A pool cleaner has a deflector ring, 304 mm across, round its upper tube. This part holds the ring there.

- Datum: the tube's axis, and the socket mouth on which the part rests (height 0).
- Tube: ASA, 34 mm outside. A second, parallel tube of the same size runs 47 mm behind it.
- Ring: polypropylene. Its U-shaped slot is 40.4 mm wide, open to the rear, in a web from 15.55 to 18.45 mm high. Two barbs narrow the slot to 38.6 mm from 9.3 mm behind the axis. A tongue 8 mm wide points inward at the front.
- The ring is pushed on from the front by hand and must not turn, tilt or slip off.
- Loads: 20 N toward the tubes, on the rim 148 mm in front, at height 28; or a knock on a float hinged to the ring's front, which tilts the ring forward and down with about 3 N m.
- Full sun, chlorine; 50,000 a year.

The tube is plain and smooth, so the part is ASA and is solvent-cemented to it. Its bore tapers from 34.5 to 34.1 mm, which lets it slide down the tube and leaves room for cement.

The ring's web needs a groove: 3.2 mm high for 2.9 mm of web, round a U-shaped core 40 mm wide. The core ends 9 mm behind the axis, and the ring's barbs snap behind its corners by 0.7 mm a side. A knock from the front pushes the ring further on, not off.

Against tilting there is a tray below, 63 mm wide, and a keeper above that overhangs the core by 3.5 mm. From the tray's front edge to the keeper's rear corners is about 45 mm, so 3 N m puts about 70 N on each. An 8.4 mm notch in front takes the tongue and stops rotation.

The tray stops 30 mm behind the axis, where a shallow hollow clears the second tube by 0.2 mm. The mould draws along the axis, and a flat slide from each side forms the groove.

The model, in FreeCAD:

```python
"""Ring collar. Sits on the upper tube, with a U-shaped groove into which the deflector ring clicks."""

import math

import FreeCAD as App
import Part
from FreeCAD import Vector

wall = 2.5
draft = 1
play = 0.2  # between mouldings that nest
tube_d = 34
tube_pitch = 47
socket_bore = 17.05
collar_r, collar_bore = 20, socket_bore
tray_z0, tray_z1, tray_r, tray_x, tray_back = 9.5, 15.5, 31.5, 5, -30
groove_h, groove_back, keeper_r, keeper_t = 3.2, -9, 23.5, 3.2
window_w, panel_x0, panel_x1 = 26, -19, -2
ring_hub_r = 30
ring_key = 8


def oblong(x0, x1, y0, y1, z, grow=0):
    """A rectangle at height z, grown by the given amount on all sides."""
    y0, y1 = sorted((y0, y1))
    x0, x1, y0, y1 = x0 - grow, x1 + grow, y0 - grow, y1 + grow
    return Part.makePolygon([Vector(x, y, z) for x, y in ((x0, y0), (x1, y0), (x1, y1), (x0, y1), (x0, y0))])


def horseshoe(r, centre, back, z):
    arc = Part.Arc(Vector(centre, -r, z), Vector(centre + r, 0, z), Vector(centre, r, z)).toShape()
    sides = Part.makePolygon([Vector(x, y, z) for x, y in ((centre, r), (back, r), (back, -r), (centre, -r))])
    return Part.Wire([arc] + sides.Edges)


def drafted_horseshoe(r, back, z, height, angle):
    """A horseshoe around the collar's axis that narrows upwards."""
    inset = height * math.tan(math.radians(angle))
    return Part.makeLoft([horseshoe(r, 0, back, z), horseshoe(r - inset, 0, back + inset, z + height)], True, True)


def window(z):
    """The opening through the tray, between the collar and the tray's front edge."""
    opening = Part.makeCylinder(ring_hub_r - 3.2, wall, Vector(tray_x, 0, z))
    opening = opening.cut(Part.makeCylinder(keeper_r + 0.3, wall, Vector(0, 0, z)))
    return opening.common(Part.makeBox(2 * tray_r + 10, window_w, wall, Vector(0, -window_w / 2, z)))


def keyway():
    """The notch in the collar's front, in which a tongue of the ring keeps it from turning."""
    height = groove_h + keeper_t + 1
    spread = height * math.tan(math.radians(draft))
    return Part.makeLoft([
        oblong(collar_bore - 1, keeper_r + 1, -ring_key / 2 - play, ring_key / 2 + play, tray_z1 + dz, grow)
        for dz, grow in ((0, 0), (height, spread))
    ], True, True)


top, under = tray_z1 + groove_h + keeper_t, tray_z1 - wall

tray = Part.makeLoft([horseshoe(tray_r - grow, tray_x, tray_back + grow, z) for z, grow in ((tray_z0, 0.15), (tray_z1, 0))], True, True)
tray = tray.cut(Part.makeLoft([horseshoe(tray_r - wall - grow, tray_x, tray_back - 1, z) for z, grow in ((tray_z0, 0), (under, 0.1))], True, True))

parts = [Part.makeCone(collar_r - 0.3, collar_r, under)]
rib_inset = (under - tray_z0) * math.tan(math.radians(draft))
for way in (1, -1):
    parts.append(Part.makeLoft([
        oblong(panel_x0, panel_x1, way * (collar_r - 2.4), way * (collar_r + 0.2), z, grow)
        for z, grow in ((0, 0), (under, 0.2))
    ], True, True))
    # a rib beside the window carries the tray's front
    parts.append(Part.makeLoft([
        oblong(0, tray_x + tray_r - 4.5, way * (window_w / 2 + 0.3), way * (window_w / 2 + 2.1), z, grow)
        for z, grow in ((tray_z0, -rib_inset), (under, 0))
    ], True, True))
parts.append(drafted_horseshoe(collar_r, groove_back, tray_z1, groove_h, draft))
parts.append(drafted_horseshoe(keeper_r, groove_back + 0.1, tray_z1 + groove_h, keeper_t, 2 * draft))
parts.append(Part.makeCone(collar_r - 0.3, collar_r - 0.45, top - tray_z1, Vector(0, 0, tray_z1)))

body = tray
for part in parts:
    body = body.fuse(part)
body = body.removeSplitter()

body = body.cut(window(under))
body = body.cut(keyway())
body = body.cut(Part.makeCone(collar_bore + 0.22, collar_bore, top))
body = body.cut(Part.makeCylinder(tube_d / 2 + play, top, Vector(-tube_pitch, 0, 0)))

result = body.removeSplitter()
Part.show(result)
```
